- Closes the rear wall of a servo motor, carries the rear shaft bearing and supports the encoder.
- Datum: the wall's rear face, on the axis; plus is to the rear, angles from +X.
- Wall opening 112 H7. M5 threads at radius 62 mm: 45°, 135°, 215°, 315°. A gasket beyond leaves 148 mm in diameter.
- Bearing 30 x 62 x 16 mm, from -26 to -10 mm. It must slide, pushed forward by a 120 N wave spring 2.8 mm high behind it. Radial load 1,245 N.
- A 14 mm coupling passes through on the axis.
- Encoder mount: 60 mm spigot, 2.5 mm long, M4 screws at radius 43 mm: 45°, 120°, 225°, 315°; locating peg 2.8 x 2 mm at radius 38 mm, 45°.
- Two thin wires pass at (0, -43.3) with a plug that needs a 10 mm hole.
- Winding links begin at -38 mm.
- Oil-tight at the opening; 105 °C. 20,000 a year.

Three diameters must share one axis: wall, bearing and encoder. I die-cast the piece in A380 and turn spigot, flange face and bearing seat in one chucking.

The spigot is 111.92 mm, 9 mm long, with a groove for a 108 x 2 O-ring. The groove leaves 1.6 mm for the 2 mm cord, a squeeze of about 20 %. The flange is 136 mm across and 5 mm thick.

The bearing seat is 62 H7, so the outer ring can slide. It runs from -27 to -7.2 mm, where a floor backs the spring. The hub round it is about 71 mm, a wall of some 4.5 mm. Four ribs tie it to the spigot and stiffen the 3 mm web against the bearing's 1,245 N. They run through the bosses of the M4 threads, which gain length there, and give the peg's 3 mm hole its depth.

On the rear a 60 mm register, 3.5 mm deep, centres the encoder. The axis is open by 22 mm for the coupling, and the wires have their 10 mm hole.

The part in build123d (millimetres):

```python
"""Bearing holder."""

import functools
import math
from build123d import *

FRONT_L = 46
CORE_L = 148
REAR_L = 68
CORE_Z = FRONT_L
REAR_Z = CORE_Z + CORE_L
BACK_Z = REAR_Z + REAR_L
STOCK = 0.5  # on machined faces
SHORT_DRAFT = 3
CLEARANCE = {3: 3.4, 4: 4.5, 5: 5.5, 6: 6.6}  # ISO 273 medium
RIB_T = 3.5
OPENING_D = 112
HOLDER_CIRCLE = 62
HOLDER_ANGLES = (45, 135, 215, 315)  # one is offset, so that the holder fits one way only
REAR_BEARING, REAR_BEARING_Z = (30, 62, 16), 236  # 6206
BIG_WAVE = dict(outer=61.6, inner=52.3, t=0.7, high=2.8)  # free height 5.5, 120 N
HOLDER_D, HOLDER_T, HOLDER_WEB = 136, 5, 3
SPIGOT_D, SPIGOT_L, SPIGOT_BORE = OPENING_D - 0.08, 9, 102  # e7 in H7
ORING_Z = -4.5
ORING_GROOVE = (108.8, 2.65)
HOLDER_HUB_D, HOLDER_HUB_Z, HOLDER_WALL, HOLDER_HOLE = 71, -27, 3.5, 22
SPRING_FLOOR = REAR_BEARING_Z + REAR_BEARING[2] + BIG_WAVE["high"] - BACK_Z
REGISTER_D, REGISTER_L, ENCODER_CIRCLE = 60, 3.5, 43
ENCODER_ANGLES = (45, 120, 225, 315)  # one is offset, so that the encoder fits one way only
GROMMET_AT = (0, -43.3)
GROMMET_HOLE = 10
BARRIER_PEG_CIRCLE = 38
BARRIER_PEG_HOLE = (3, 3)


def polar(radius, angle):
    return radius * math.cos(math.radians(angle)), radius * math.sin(math.radians(angle))


def ring_of(radius, angles, z=0):
    return [(*polar(radius, a), z) for a in angles]


def lean(length, angle):
    return length * math.tan(math.radians(angle))


def profile(corners, plane=Plane.XY):
    """A face through corners (x, y) or (x, y, radius)."""
    with BuildSketch(plane) as face:
        with BuildLine():
            Polyline(*[c[:2] for c in corners], close=True)
        make_face()
        for x, y, radius in (c for c in corners if len(c) == 3):
            fillet(face.vertices().sort_by_distance((x, y, 0))[0], radius)
    return face.sketch


def section(*corners):
    """The half section (radius, z) of a round piece."""
    return profile(corners, Plane.XZ)


def drafted(sketch, start, end, angle):
    """A sketch drawn from z = start to z = end; it narrows by the draft angle."""
    with BuildPart() as prism:
        extrude(sketch, abs(end - start), taper=angle)
    return (prism.part if end > start else prism.part.mirror(Plane.XY)).moved(Pos(0, 0, start))


def boss(radius, root, tip, angle=SHORT_DRAFT):
    """A drafted round boss, with this radius at its tip."""
    with BuildPart() as cone:
        revolve(section((0, root), (radius + lean(abs(tip - root), angle), root), (radius, tip), (0, tip)), Axis.Z)
    return cone.part


def drilled_hole(d, depth):
    """A blind hole down from z = 0, with the drill's point below it."""
    with BuildPart() as hole:
        revolve(section((0, 0), (d / 2, 0), (d / 2, -depth), (0, -depth - lean(d / 2, 20))), Axis.Z)
    return hole.part


def rectangle(width, height, corner):
    with BuildSketch() as outline:
        RectangleRounded(width, height, corner)
    return outline.sketch


@functools.cache
def holder_casting():
    top, web, hub, rim = HOLDER_T + STOCK, HOLDER_T - HOLDER_WEB, HOLDER_HUB_D / 2, SPIGOT_BORE / 2
    seat, register, spigot = REAR_BEARING[1] / 2 - STOCK, REGISTER_D / 2 - STOCK, SPIGOT_D / 2 + STOCK
    floor, back = SPRING_FLOOR - STOCK, SPRING_FLOOR + HOLDER_WALL
    with BuildPart() as casting:
        revolve(section((HOLDER_HOLE / 2, floor), (seat - 0.5, floor), (seat, HOLDER_HUB_Z - STOCK), (hub - 0.4, HOLDER_HUB_Z - STOCK), (hub + 0.3, web, 1.2),
                        (rim, web, 1.2), (rim + 0.6, -SPIGOT_L - STOCK), (spigot, -SPIGOT_L - STOCK), (spigot + 0.3, -STOCK), (HOLDER_D / 2 + STOCK + 0.2, -STOCK),
                        (HOLDER_D / 2 + STOCK, top), (register, top), (register - 0.5, back, 1.5), (HOLDER_HOLE / 2 + 0.3, back)), Axis.Z)
        with Locations(*[Rot(0, 0, a) * Pos(ENCODER_CIRCLE + 0.4, 0) for a in ENCODER_ANGLES]):
            add(drafted(rectangle(rim - hub + 4, RIB_T + 0.6, 1), web + 1, 2 - SPIGOT_L, SHORT_DRAFT))
        with Locations(*ring_of(ENCODER_CIRCLE, ENCODER_ANGLES)):
            add(boss(4, web + 1, 1.5 - SPIGOT_L))
    return casting.part


seat, register, spigot, hub = REAR_BEARING[1] / 2, REGISTER_D / 2, SPIGOT_D / 2, HOLDER_HUB_D / 2
groove, low, high = ORING_GROOVE[0] / 2, ORING_Z - ORING_GROOVE[1] / 2, ORING_Z + ORING_GROOVE[1] / 2
with BuildPart() as holder:
    add(holder_casting())
    # all that the lathe leaves: the seat is H7, so that the outer ring floats
    revolve(section((0, SPRING_FLOOR), (seat, SPRING_FLOOR), (seat, HOLDER_HUB_Z + 0.8), (seat + 0.8, HOLDER_HUB_Z), (hub + 5, HOLDER_HUB_Z), (hub + 5, -SPIGOT_L),
                    (spigot - 0.6, -SPIGOT_L), (spigot, 0.6 - SPIGOT_L), (spigot, low), (groove, low), (groove, high), (spigot, high), (spigot, 0), (HOLDER_D / 2, 0),
                    (HOLDER_D / 2, HOLDER_T), (register + 0.5, HOLDER_T), (register, HOLDER_T - 0.5), (register, HOLDER_T - REGISTER_L), (0, HOLDER_T - REGISTER_L)), Axis.Z, mode=Mode.INTERSECT)
    with Locations(*ring_of(HOLDER_CIRCLE, HOLDER_ANGLES)):
        Hole(CLEARANCE[5] / 2)
    with Locations(*ring_of(ENCODER_CIRCLE, ENCODER_ANGLES)):
        Hole(4 / 2)
    with Locations(GROMMET_AT):
        Hole(GROMMET_HOLE / 2)
    with Locations(*ring_of(BARRIER_PEG_CIRCLE, ENCODER_ANGLES[:1], HOLDER_T)):
        add(drilled_hole(*BARRIER_PEG_HOLE), mode=Mode.SUBTRACT)

result = holder.part
```
